Each drive wheel of a cleaning robot turns on two sealed 6004 ball bearings in one housing. Something must keep their outer rings apart.

1. The bearings sit in a straight 42 H7 bore, with 18 mm between their facing sides.
2. It touches the outer rings only. The inner rings and the 20 mm shaft turn inside it.
3. It passes on a side force of up to 470 N from the wheel.
4. It slides in by hand between the two bearings.
5. The space is closed by a lip seal and stays dry.
6. 2,000 a year.

A plain ring is enough, since it only carries thrust from one outer ring to the other. Its length is the 18 mm gap.

The outside is 41.8 mm, which leaves 0.1 mm all round in the bore, so it slides in by hand and doesn't compete with the bearings for location. The bore is 37 mm. That keeps the face on the outer rings and leaves 8.5 mm round the shaft.

The wall of 2.4 mm has a face of about 297 mm², so 470 N presses with 1.6 MPa. Aluminium 6061 carries that easily. The ring is turned from tube, which leaves little to cut away, and tumbled to take off burrs that could get into the bearings.

The model, in CadQuery:

```python
"""Bearing spacer."""

import cadquery as cq

BEARING_Z = (4, 34)
BEARING_W = 12
SPACER_D, SPACER_BORE, SPACER_L = 41.8, 37, BEARING_Z[1] - BEARING_Z[0] - BEARING_W

result = (
    cq.Workplane("XY")
    .circle(SPACER_D / 2)
    .circle(SPACER_BORE / 2)
    .extrude(SPACER_L)
)
```
